A drone's arms and legs are held by friction on 25 mm carbon tubes. Each grip is two identical pieces, one either side of the tube, between two plates whose inner faces lie 15 mm from the tube's axis. Please design that piece.

Two M3 screws, 16 mm either side of the tube's axis, pass through plates and pieces and pull with up to 1,150 N each. All of that force should squeeze the tube. Over the tube each plate has an opening 8 mm along the tube and 22 mm across it; the plate is 2 mm thick at the hub and 2.5 mm on the legs, and nothing may stand out beyond it. On the legs each piece leans with its plate, so the screws pass through it 1.7° askew. The piece must not wander on the plate while the hub is being built.

In flight the tube pushes sideways with up to 300 N. A skidding landing can push with about 2.5 kN for a moment. Outdoor use, light weight, 66,000 a year.

At 66,000 a year this is a moulding, in nylon with 30 % glass. It is gated at one end so that the fibres run along the strap.

Each half stops 1 mm short of the tube's axis. The pair never meets, and the screws squeeze only the tube. Two screw posts, 8 mm wide, bear on the plate, and a strap 14 mm wide spreads the grip.

Only 2.5 mm is free between tube and plate, so an arched rib rises 1.4 mm into the plate's opening. It makes the crown 3.9 mm thick and also locates the piece. The crown's section is about 43 mm², so 1,150 N gives 27 MPa. If both halves share the landing push, the loaded one sees about half as much again; local bending there is to be tested.

Small pockets core out the thick shoulders. The seat's edges have a lead-in for the tube. Nylon creeps, so the screws need retightening in service.

The part in build123d (millimetres):

```python
"""Clamp half. The tube runs along x. The posts bear on a plate; the key deepens the crown and locates the half in the plate's slot."""

from build123d import *

LEAD_IN = 0.4
TUBE_D = 25
CLAMP_H, CLAMP_L, CLAMP_W = 15, 40, 8     # the height counts from the tube's axis
CLAMP_GAP = 1                     # each half stops this short of the axis, so the screws squeeze the tube
CLAMP_PITCH = 32
CLAMP_HOLE, PIN_DRAFT = 3.8, 0.6
STRAP_R, STRAP_W, CLAMP_DRAFT = 14.8, 14, 1
CORE_Y, CORE_L, CORE_W, CORE_TOP = 9.6, 5, 2.8, 12.2
KEY_L, KEY_H = 20, 1.4            # an arched rib over the crown, which shows in the plate's slot
INSIDE_R = 1


def pair(x, y):
    return [(x, y), (x, -y)]


def clamp_seat():
    """The bore for the 25 mm tube, with a lead-in at each side."""
    r, land = TUBE_D / 2, STRAP_W / 2 - LEAD_IN - 0.2
    half = [(land, r), (land + 2 * LEAD_IN, r + 2 * LEAD_IN), (CLAMP_L, r + 2 * LEAD_IN), (CLAMP_L, 0)]
    with BuildPart(mode=Mode.PRIVATE) as seat:
        with BuildSketch():
            Polygon(*half[::-1], *[(-x, y) for x, y in half], align=None)
        revolve(axis=Axis.X)
    return seat.part


def clamp_cores():
    """The screw holes, and the pockets that core out the shoulders from the seat, where the stress is least."""
    with BuildPart(mode=Mode.PRIVATE) as cores:
        with BuildSketch(Plane.XY.offset(CLAMP_GAP)), Locations(*pair(0, CLAMP_PITCH / 2)):
            Circle(CLAMP_HOLE / 2)
        extrude(amount=CLAMP_H - CLAMP_GAP, taper=PIN_DRAFT)
        with BuildSketch(Plane.XY.offset(CLAMP_GAP)), Locations(*pair(0, CORE_Y)):
            SlotOverall(CORE_L, CORE_W, rotation=90)
        extrude(amount=CORE_TOP - CLAMP_GAP, taper=CLAMP_DRAFT)
        fillet([e for e in cores.edges() if abs(e.center().Z - CORE_TOP) < 0.01], INSIDE_R)
    return cores.part


def clamp_strap():
    with BuildPart(mode=Mode.PRIVATE) as strap:
        with BuildSketch(Plane.XY.offset(CLAMP_GAP)):
            Rectangle(STRAP_W, CLAMP_L)
        extrude(amount=CLAMP_H, taper=CLAMP_DRAFT)
        Cylinder(STRAP_R, CLAMP_L, rotation=(0, 90, 0), mode=Mode.INTERSECT)
    return strap.part


with BuildPart() as clamp:
    with BuildSketch(Plane.XY.offset(CLAMP_GAP)):
        SlotOverall(CLAMP_L, CLAMP_W, rotation=90)
    extrude(amount=CLAMP_H + KEY_H, taper=CLAMP_DRAFT)
    with BuildSketch(Plane.YZ):
        with BuildLine():
            crown = ThreePointArc((-KEY_L / 2, CLAMP_H), (0, CLAMP_H + KEY_H), (KEY_L / 2, CLAMP_H))
            Polyline(crown @ 1, (CLAMP_L, CLAMP_H), (CLAMP_L, 0), (-CLAMP_L, 0), (-CLAMP_L, CLAMP_H), crown @ 0)
        make_face()
    extrude(amount=CLAMP_W, both=True, mode=Mode.INTERSECT)
    add(clamp_strap())
    add(clamp_seat(), mode=Mode.SUBTRACT)
    add(clamp_cores(), mode=Mode.SUBTRACT)

result = clamp.part
```
